- Covers the service opening at the elbow end of a robot's lower arm. Inside it, a cable bundle bends into the joint.
- Seat: a flat round face, 208 mm across, with an opening of 176 mm.
- Threads: six M5 on a 195 mm circle, evenly spaced.
- Seal: a foam ring on the face, 177 to 185 mm diameter and 3 mm thick when free. It works at 2 mm.
- The bundle bulges up to 11 mm above the face, inside the opening.
- The cap moves with the arm at up to 190°/s and takes only knocks and wiping. It is in plain sight, on a white robot.
- 1,000 a year, IP54.

The cap needs room for the cables, an even press on the foam and a clean white face. An ABS moulding gives all three without paint.

It is a shallow shell with a 3 mm wall, 17 mm high on a brim 208 mm across. Inside there are 16 mm above the arm's face, so the bundle has about 5 mm to spare. The shell is 182 mm across at its foot, which puts its wall over the foam ring.

Under each screw hole a pad, 9 mm across and 2 mm high, rests on the arm. The pads set the foam's squeeze and keep the screws from bending the brim. The sides lean 3° so the part leaves its mould. Corners of 8 mm outside and 5 mm inside keep the wall even.

The model, in build123d:

```python
"""Arm cap. z = 0 is the brim's underside, 2 mm above the arm's face; z points away from the arm."""

import math
from collections import namedtuple
from build123d import *

DRAFT = 1.2
Thread = namedtuple("Thread", "pitch clear head key")
METRIC = {3: Thread(0.5, 3.4, 5.5, 2.5), 4: Thread(0.7, 4.5, 7, 3), 5: Thread(0.8, 5.5, 8.5, 4), 6: Thread(1, 6.6, 10, 5),
          8: Thread(1.25, 9, 13, 6), 10: Thread(1.5, 11, 16, 8), 12: Thread(1.75, 13.5, 18, 10), 16: Thread(2, 17.5, 24, 14)}
Bolts = namedtuple("Bolts", "size circle angles")
WAYS = {"+X": (1, 0, 0), "-X": (-1, 0, 0), "+Y": (0, 1, 0), "-Y": (0, -1, 0), "+Z": (0, 0, 1), "-Z": (0, 0, -1)}
UP = (Align.CENTER, Align.CENTER, Align.MIN)


def facing(way, x=0, y=0, z=0):
    """A place whose own z points that way."""
    return Location(Plane((x, y, z), x_dir=(0, 1, 0) if "X" in way else (1, 0, 0), z_dir=WAYS[way]))


def spaced(count, start=0):
    return [start + k * 360 / count for k in range(count)]


def polar(radius, angle):
    return radius * math.cos(math.radians(angle)), radius * math.sin(math.radians(angle))


def ring(face, bolts):
    return [face * Pos(*polar(bolts.circle / 2, a)) for a in bolts.angles]


STOP_D, STOP_H = 9, 2  # pads round the screws of a moulded cover: its foam gasket is squeezed by a third
CAP_D = 208
CAP_BOLTS = Bolts(5, 195, spaced(6))
SHELL = 3
top = lambda z: facing("+Z", z=z)
CAP_H = 17
BRIM = 13


def outline(points, radii=0, plane=Plane.XY):
    """A polygon whose corners are rounded by one radius, or each by its own."""
    with BuildSketch(plane) as sketch:
        clockwise = sum(a[0] * b[1] - a[1] * b[0] for a, b in zip(points, [*points[1:], points[0]])) < 0
        with BuildLine():
            Polyline(*points[::-1 if clockwise else 1], close=True)
        make_face()
        for point, radius in zip(points, radii if isinstance(radii, (list, tuple)) else [radii] * len(points)):
            if radius:
                fillet(sketch.vertices().sort_by_distance((*point, 0))[0], radius)
    return sketch.sketch


def half_section(points, radii=0):
    return outline(points, radii, Plane.XZ)


def spun(points, radii=0, at=Location()):
    """A body of revolution from (radius, z) points."""
    with BuildPart() as body:
        revolve(half_section(points, radii), Axis.Z)
    return at * body.part


def drafted(sketch, way, ahead, behind=0, taper=DRAFT):
    """A sketch on the parting, drawn out to one side or to both, with draft."""
    with BuildPart() as body:
        for amount, sign in ((ahead, 1), (behind, -1)):
            if amount:
                face = sketch.face() if sketch.face().normal_at().dot(Vector(WAYS[way])) * sign > 0 else -sketch.face()
                extrude(face, amount=amount, taper=taper)
    return body.part


def stop_pads(screws):
    return [spun([(0, 0), (STOP_D / 2, 0), (STOP_D / 2 - 0.1, -STOP_H), (0, -STOP_H)], at=spot) for spot in screws]


def brimmed_forms(rim, crown, height, screws, hole=METRIC[5].clear):
    """A shallow shell on a flat brim."""
    with BuildPart() as skin:
        add(drafted(crown(0), "+Z", height, taper=3))
        fillet(skin.edges().group_by(Axis.Z)[-1], 8)
        add(drafted(rim, "+Z", SHELL))
        fillet(skin.faces().filter_by(Plane.XY).sort_by(Axis.Z)[1].inner_wires()[0].edges(), SHELL / 2)
        add(stop_pads(screws))
    with BuildPart() as room:
        add(Pos(0, 0, -1) * drafted(crown(SHELL), "+Z", height - SHELL + 1, taper=3))
        fillet(room.edges().group_by(Axis.Z)[-1], 8 - SHELL)
    with BuildPart() as openings:
        with Locations(*[spot * top(-STOP_H) for spot in screws]):
            Cylinder(hole / 2, STOP_H + SHELL + 1, align=UP)
    return skin.part, room.part, openings.part


def disc(d):
    with BuildSketch() as sketch:
        Circle(d / 2)
    return sketch.sketch


def arm_cap_forms():
    return brimmed_forms(disc(CAP_D), lambda wall: disc(CAP_D - 2 * (BRIM + wall)), CAP_H, ring(Location(), CAP_BOLTS))


def moulded(skin, room, openings):
    with BuildPart() as cover:
        add(skin)
        add(room, mode=Mode.SUBTRACT)
        add(openings, mode=Mode.SUBTRACT)
    return cover.part


result = moulded(*arm_cap_forms())
```
